Design the fixed axle of a geared hub motor; 60 a year. Zero is the tyre's middle, plus is the cable end, sizes in mm.

- Fork cheeks: inner faces at ±77, slots 12.2 wide, M16 × 1.5 nuts outside; ends to ±108. Hardened washers, bore 17, fill 73 to 77 at each end.
- Wheel bearings, bore 20: 52 to 64 at both ends.
- Planet carrier, bore 20, pressed on: −51 to −35, with two opposite 6 mm keys and a circlip at −35.
- Rotor bearings, bore 25: −5 to 17. A 2 mm spring and a ring behind them push them toward minus.
- Stator carrier, bore 23, pressed on: 22 to 36, with one 6 mm key and a circlip.
- A 7.5 mm cable enters at the plus end and must come out near 45.

The carrier puts in 102 N m at peak. Each nut clamps with 25 kN.

The cable end sets the material. Its M16 thread is cut by 12 mm flats and an 8.5 mm cable bore, which leaves about 96 mm². 25 kN makes 260 MPa there, too much for plain stainless, so I turn the axle from 42CrMo4.

The diameters step down from a 28 mm collar at −7.5 to −5, so each piece slides on from its own end. The collar is the stop for the rotor bearings. The seats under the two carriers are 0.04 mm over their bores, and three grooves take the retaining rings.

The two carrier keyways leave 13 mm between their floors. Even a round core of that size would see only 236 MPa at 102 N m.

The bore runs in to about 40, where an 8 × 12 mm slot lets the leads out. Shoulders at ±73 seat the washers. Keyways, slot and flats are milled after turning.

The model, in OpenSCAD:

```openscad
// Axle.

$fn = 96;

SIDES = [-1, 1];
HARD_WASHER = [30, 17, 4];
FORK_W = 164;
FORK_T = 5;
AXLE_FLATS = 12;
CHEEK = FORK_W / 2 - FORK_T;
AXLE_END = 108;
AXLE_BORE = 8.5;
SHOULDER = CHEEK - HARD_WASHER[2];  // a nut at 80 N m clamps its cheek on the hardened washer with 65 MPa; the two ends hold 145 N m by friction, before the flats bear
MAIN_BEARING_Z = 52;
ROTOR_BEARING_Z = [-5, 10];
BEARINGS_END = 17;
WAVE_SPRING = [29, 25.4, 2];
SPRING_END = BEARINGS_END + WAVE_SPRING[2];
CARRIER_Z = [-51, -35];
WEB_Z = 22;
BOARD_Z = 36;
COLLAR_Z = ROTOR_BEARING_Z[0] - 2.5;
// DIN 6885 A: width, length, middle, radius of the keyway's floor
CARRIER_KEY = [6, 14, (CARRIER_Z[0] + CARRIER_Z[1]) / 2, 6.5];
STATOR_KEY = [6, 12, 29, 8];
CABLE_SLOT = [8, 12, 45];  // width, length, middle
AXLE_GROOVE = [9.5, CARRIER_Z[1] - 0.1, 1.3];  // DIN 471, 20: radius, start, width; a groove's play lies under the piece that its clip holds
BEARING_GROOVE = [11.95, SPRING_END - 0.1, 1.3];  // DIN 471, 25
STATOR_GROOVE = [11, BOARD_Z - 0.1, 1.3];  // DIN 471, 23

// half section: radius, z, chamfer
AXLE = [
    [0, -AXLE_END],
    [8, -AXLE_END, 1],
    [8, -SHOULDER],
    [10, -SHOULDER, 0.3],
    [10, CARRIER_Z[0] - 0.5],
    [10.02, CARRIER_Z[0]],
    [10.02, COLLAR_Z],
    [14, COLLAR_Z, 0.3],
    [14, ROTOR_BEARING_Z[0]],
    [12.495, ROTOR_BEARING_Z[0]],
    [12.495, BEARING_GROOVE[1]],
    [12.45, BEARING_GROOVE[1] + BEARING_GROOVE[2]],
    [12.45, WEB_Z],
    [11.52, WEB_Z],
    [11.52, STATOR_GROOVE[1]],
    [11.475, STATOR_GROOVE[1] + STATOR_GROOVE[2]],
    [11.475, MAIN_BEARING_Z, 0.3],
    [10, MAIN_BEARING_Z],
    [10, SHOULDER, 0.3],
    [8, SHOULDER],
    [8, AXLE_END, 1],
    [AXLE_BORE / 2, AXLE_END],
    [AXLE_BORE / 2, 41],
    [0, 39.5]
];

// The corners of a half section, with its chamfers worked in.
function chamfered(outline) =
    let (n = len(outline))
    [for (i = [0 : n - 1])
        let (p = outline[i], corner = [p[0], p[1]])
        each (len(p) == 2
            ? [corner]
            : [for (j = [i - 1, i + 1])
                let (q = outline[(j + n) % n], edge = [q[0], q[1]] - corner)
                corner + edge * p[2] / norm(edge)])
    ];

module half_section(outline, grooves) {
    difference() {
        polygon(chamfered(outline));
        for (groove = grooves)
            translate([groove[0], groove[1]])
                square([3, groove[2]]);
    }
}

// A round-ended slot along z, cut outwards along +x from its floor.
module keyway(width, length, middle, floor_x, depth) {
    translate([floor_x, 0, middle])
        rotate([90, 0, 90])
            linear_extrude(depth)
                hull()
                    for (side = SIDES)
                        translate([0, side * (length - width) / 2])
                            circle(d = width);
}

module axle() {
    difference() {
        rotate_extrude()
            half_section(AXLE, [AXLE_GROOVE, BEARING_GROOVE, STATOR_GROOVE]);

        for (sy = SIDES, sz = SIDES)
            translate([0, sy * (AXLE_FLATS / 2 + 2), sz * (SHOULDER + 20)])
                cube([20, 4, 40], center = true);

        keyway(STATOR_KEY[0], STATOR_KEY[1], STATOR_KEY[2], STATOR_KEY[3], 10);

        for (angle = [0, 180])
            rotate([0, 0, angle])
                keyway(CARRIER_KEY[0], CARRIER_KEY[1], CARRIER_KEY[2], CARRIER_KEY[3], 10);

        keyway(CABLE_SLOT[0], CABLE_SLOT[1], CABLE_SLOT[2], 0, 14);
    }
}

axle();
```
